- Sits on a gearbox's output shaft and turns a wheel axle at right angles, 1:1, through a gear with equal teeth.
- Datum: the point where the two axes cross; distances run along the output shaft.
- Shaft: 0.48 across, from 0.4 on, with a flat 0.12 from its centre as far as 2.03. The gearbox's face is at 2.05, and the gear's thrust must go there, not into the gearbox.
- The axle, 0.48 across, passes through the datum.
- Room: between cheeks 4.2 apart.
- Torque: 0.6 mNm steady, 1 at peak, and 2.8 if a wheel is forced round.
- The gear's distance is set at assembly.
- Twenty a year, running dry.

Cutting bevel teeth this small in metal is specialist work, and twenty a year don't justify it. I print them in a tough resin, teeth upward, so that no support touches a flank.

Eight teeth of module 0.25 give a pitch circle of 2 at the middle of a 0.7 face. Peak torque is then 1 N on a tooth. Few teeth make weak roots, so I take 25° flanks and round roots, and tie the teeth together with a rim behind the heel and the nose before the toe, up to just under the pitch cone. Backlash is 0.1, which allows for printed flanks. The whole gear is 2.9 across.

A boss 1 across runs back to 2.03. After 0.02 it bears on the gearbox's face and takes the thrust.

The flatted bore is 1.48 long and bonded. At peak the glue bears 1 / (π × 0.48 × 1.48 × 0.24) = 1.9 MPa. Two flutes keep epoxy in it.

The part in FreeCAD (millimetres):

```python
"""Bevel gear. On the gearbox's shaft: it stops on the end of the flat, and its boss takes the thrust to the gearbox's face."""

import math
import FreeCAD as App
import Part
from FreeCAD import Vector

BLOCK_END = 6.8
SHAFT_BORE = 0.5  # of the bearings, and as broached in hubs and gears
SHAFT_FLAT = 0.12  # depth of the flats that drive hubs and bevel gears
SHAFT_CHAMFER = 0.05
FLUTE_D, FLUTE_DEPTH, FLUTE_ANGLE = 0.16, 0.05, 135  # two flutes keep epoxy in the bore while the shaft goes through
BOSS_D = 1  # it bears on the gearbox's face
BEVEL_MODULE, BEVEL_TEETH = 0.25, 8  # the pitch circle of 2 lies at the middle of the face
BEVEL_CONE = 45
BEVEL_PRESSURE_ANGLE = 25
BEVEL_ADDENDUM, BEVEL_DEDENDUM = 0.95, 1.2  # in modules; the contact ratio is 1.25
BEVEL_FACE = 0.7
BEVEL_BACKLASH = 0.1  # at the middle of the face
BEVEL_FRONT, BEVEL_BACK = 0.55, 1.8  # from the cone's apex to the nose, and to the root of the boss
SHROUD_GAP, SHROUD_THICK, SHROUD_DROP = 0.1, 0.25, 0.05  # a rim behind the heel and the nose before the toe tie the teeth together, up to just under the pitch cone
THRUST_PLAY = 0.02  # the drive gear's boss bears on the gearbox's face, before the carriers inside can touch
GEARBOX_LENGTH = 7
GEARBOX_SHAFT = 1.65
FLANGE_SOCKET = 0.6  # depth of the seat that holds the gearbox's far end, from BLOCK_END on
BEVEL_CONE_LENGTH = BEVEL_MODULE * BEVEL_TEETH / 2 / math.sin(math.radians(BEVEL_CONE))
BEVEL_TOE, BEVEL_HEEL = (1 + end * BEVEL_FACE / 2 / BEVEL_CONE_LENGTH for end in (-1, 1))
TIP_X = BLOCK_END + FLANGE_SOCKET - GEARBOX_LENGTH
HOUSING_X = TIP_X + GEARBOX_SHAFT
THRUST_X = HOUSING_X - THRUST_PLAY
SIDES = (-1, 1)


def polar(r, degrees):
    return r * math.cos(math.radians(degrees)), r * math.sin(math.radians(degrees))


def flatted_round(d, flat=SHAFT_FLAT):
    """Section of a shaft or of its hole; the flat looks along +x."""
    x = d / 2 - flat
    y = math.sqrt((d / 2) ** 2 - x ** 2)
    start, end = Vector(x, y, 0), Vector(x, -y, 0)
    return Part.Wire([
        Part.Arc(start, Vector(-d / 2, 0, 0), end).toShape(),
        Part.LineSegment(end, start).toShape(),
    ])


def shaft_hole(length):
    """Room for a shaft, from z = 0 up: the broached bore with its flat, a lead-in at each end, and the flutes for the epoxy."""
    hole = Part.Face(flatted_round(SHAFT_BORE)).extrude(Vector(0, 0, length))
    for mouth, inner in ((0, SHAFT_CHAMFER), (length, length - SHAFT_CHAMFER)):
        lead_in = Part.makeLoft([
            flatted_round(SHAFT_BORE + 2 * SHAFT_CHAMFER).translated(Vector(0, 0, mouth)),
            flatted_round(SHAFT_BORE).translated(Vector(0, 0, inner)),
        ], True)
        hole = hole.fuse(lead_in).removeSplitter()
    flutes = []
    for side in SIDES:
        x, y = polar(SHAFT_BORE / 2 + FLUTE_DEPTH - FLUTE_D / 2, side * FLUTE_ANGLE)
        flutes.append(Part.makeCylinder(FLUTE_D / 2, length, Vector(x, y, 0)))
    return hole.fuse(flutes).removeSplitter()


def bevel_gap(size):
    """A tooth gap on the back cone, with the pitch point at the origin and the tips along +x; size 1 is the middle of the face."""
    pitch_r = BEVEL_MODULE * BEVEL_TEETH / 2 / math.cos(math.radians(BEVEL_CONE))
    base_r = pitch_r * math.cos(math.radians(BEVEL_PRESSURE_ANGLE))
    root_r, past_tip_r = pitch_r - BEVEL_DEDENDUM * BEVEL_MODULE, pitch_r + (BEVEL_ADDENDUM + 0.4) * BEVEL_MODULE

    def involute(r):
        pressure = math.acos(min(base_r / r, 1))
        return math.tan(pressure) - pressure

    def flank(r, side):
        angle = (math.pi * BEVEL_MODULE + BEVEL_BACKLASH) / 4 / pitch_r + involute(r) - involute(pitch_r)
        return Vector(size * (r * math.cos(angle) - pitch_r), size * side * r * math.sin(angle), 0)

    def spline(points):
        curve = Part.BSplineCurve()
        curve.interpolate(points)
        return curve.toShape()

    radii = [base_r + (past_tip_r - base_r) * (k / 4) ** 2 for k in range(5)]
    left = [flank(r, 1) for r in radii]
    right = [flank(r, -1) for r in reversed(radii)]
    return Part.Wire([
        spline(left),
        Part.LineSegment(left[-1], right[0]).toShape(),
        spline(right),
        Part.Arc(right[-1], Vector(size * (root_r - pitch_r), 0, 0), left[0]).toShape(),
    ])


boss_end = THRUST_X

back_cone = App.Rotation(Vector(0, 1, 0), BEVEL_CONE)
along, outward = back_cone.multVec(Vector(0, 0, 1)), back_cone.multVec(Vector(1, 0, 0))
pitch = along * BEVEL_CONE_LENGTH
tip = pitch + outward * (BEVEL_ADDENDUM * BEVEL_MODULE)
# The tips run parallel to the mate's roots, so the toe has as much room as the heel
toe_tip = tip * BEVEL_TOE - outward * ((BEVEL_HEEL - BEVEL_TOE) * (BEVEL_DEDENDUM - BEVEL_ADDENDUM) * BEVEL_MODULE)
toe, heel = (pitch * size - outward * SHROUD_DROP for size in (BEVEL_TOE, BEVEL_HEEL))
nose, rim = toe - along * ((toe.z - BEVEL_FRONT) / along.z), heel + along * (SHROUD_GAP + SHROUD_THICK)
profile = Part.makePolygon([
    Vector(0, 0, BEVEL_FRONT),
    nose,
    toe,
    toe_tip,
    tip * BEVEL_HEEL,
    heel,
    rim,
    Vector(rim.x, 0, BEVEL_BACK),
    Vector(BOSS_D / 2, 0, BEVEL_BACK),
    Vector(BOSS_D / 2, 0, boss_end),
    Vector(0, 0, boss_end),
    Vector(0, 0, BEVEL_FRONT),
])
gear = Part.Face(profile).revolve(Vector(0, 0, 0), Vector(0, 0, 1), 360)

run_out = SHROUD_GAP / BEVEL_CONE_LENGTH
sections = []
for size in (BEVEL_TOE - run_out, BEVEL_HEEL + run_out):
    section = bevel_gap(size)
    section.Placement = App.Placement(pitch * size, back_cone)
    sections.append(section)
gap = Part.makeLoft(sections, True)
gear = gear.cut([gap.rotated(Vector(0, 0, 0), Vector(0, 0, 1), k * 360 / BEVEL_TEETH) for k in range(BEVEL_TEETH)])
gear = gear.cut(shaft_hole(boss_end - BEVEL_FRONT).translated(Vector(0, 0, BEVEL_FRONT)))

result = gear.removeSplitter()
Part.show(result)
```
